- Holds a dinner plate on edge in a dishwasher rack.
- Fixed to the rear of a horizontal 3 mm wire, the spine, which turns 86° to lay the tines down toward the rear.
- Leans 16° along the spine, some tines to the left and some to the right.
- Its tip should stand 70 to 75 mm above the spine's axis; the next folding row limits it.
- A 3.5 mm floor wire runs parallel to the spine, 10 mm in front of its axis and 10.7 mm below. Nothing may touch it as the row turns.
- A 0.6 kg plate leans on two tines. A knock may put 6 N on a tip.
- Users reach in between; plates are glazed.
- Alkaline water at 75 °C.
- 32 per rack: 6.4 million a year.

At 6.4 million a year, one tine has to serve both leans. I bend it in a single plane, so the welding jig can turn it to lean either way.

It is coated S355 wire, 2.8 mm thick. A plate 250 mm wide puts about 1.4 N on each tip, about 50 MPa at the foot. A 6 N knock gives 6 × 77 / 2.16 = 214 MPa, which the wire survives; the single weld is then near its limit and needs testing.

The stem is 80 mm long and leans, so its tip is 74 mm above the spine. Its end is upset to a 4 mm ball, which takes about two diameters of wire in one blow. The ball spares glaze and fingers, and leaves no sharp edge where the coat would run thin.

Below the weld the foot turns 58° into a tail 10.8 mm long under the spine. Its end swings about 11 mm from the axis and clears the floor wire by 1.5 mm before coating.

CAD program (FreeCAD, mm):

```python
"""Plate tine, drawn with its stem upright. The knee lies 3 mm below the spine's axis and 2.6 mm behind it."""

from math import acos, cos, hypot, radians, sin, tan

import FreeCAD as App
import Part
from FreeCAD import Vector

TINE = 2.8
BEND = 1.5  # centre-line radius, in wire diameters
END_CHAMFER = 0.6  # lets the coat cover a cut end
LEAN = 16
PLATE_TINE = 80  # length above the knee
PLATE_TAIL = (-9, -6)
BEAD = 4  # the ball on a tine's tip

TAIL_LENGTH = hypot(*PLATE_TAIL)
TAIL_ANGLE = acos(-PLATE_TAIL[1] * cos(radians(LEAN)) / TAIL_LENGTH)

# From the foot through the knee, which is the origin, up the z axis.
foot = Vector(TAIL_LENGTH * sin(TAIL_ANGLE), 0, -TAIL_LENGTH * cos(TAIL_ANGLE))
bead_z = PLATE_TINE - BEAD / 2
radius = BEND * TINE
tangent = radius * tan(TAIL_ANGLE / 2)  # from the knee to each end of the bend

bend_start = Vector(tangent * sin(TAIL_ANGLE), 0, -tangent * cos(TAIL_ANGLE))
bend_middle = Vector(
    radius * (1 - cos(TAIL_ANGLE / 2)), 0, tangent - radius * sin(TAIL_ANGLE / 2)
)
bend_end = Vector(0, 0, tangent)

centre = Part.Wire(
    [
        Part.LineSegment(foot, bend_start).toShape(),
        Part.Arc(bend_start, bend_middle, bend_end).toShape(),
        Part.LineSegment(bend_end, Vector(0, 0, bead_z)).toShape(),
    ]
)

foot_normal = Vector(-sin(TAIL_ANGLE), 0, cos(TAIL_ANGLE))
profile = Part.Wire([Part.Circle(foot, foot_normal, TINE / 2).toShape()])
wire = centre.makePipeShell([profile], True, False)
foot_face = min(wire.Faces, key=lambda face: face.CenterOfMass.z)
wire = wire.makeChamfer(END_CHAMFER, foot_face.Edges)

bead = Part.makeSphere(BEAD / 2, Vector(0, 0, bead_z))

result = wire.fuse(bead).removeSplitter()
Part.show(result)
```
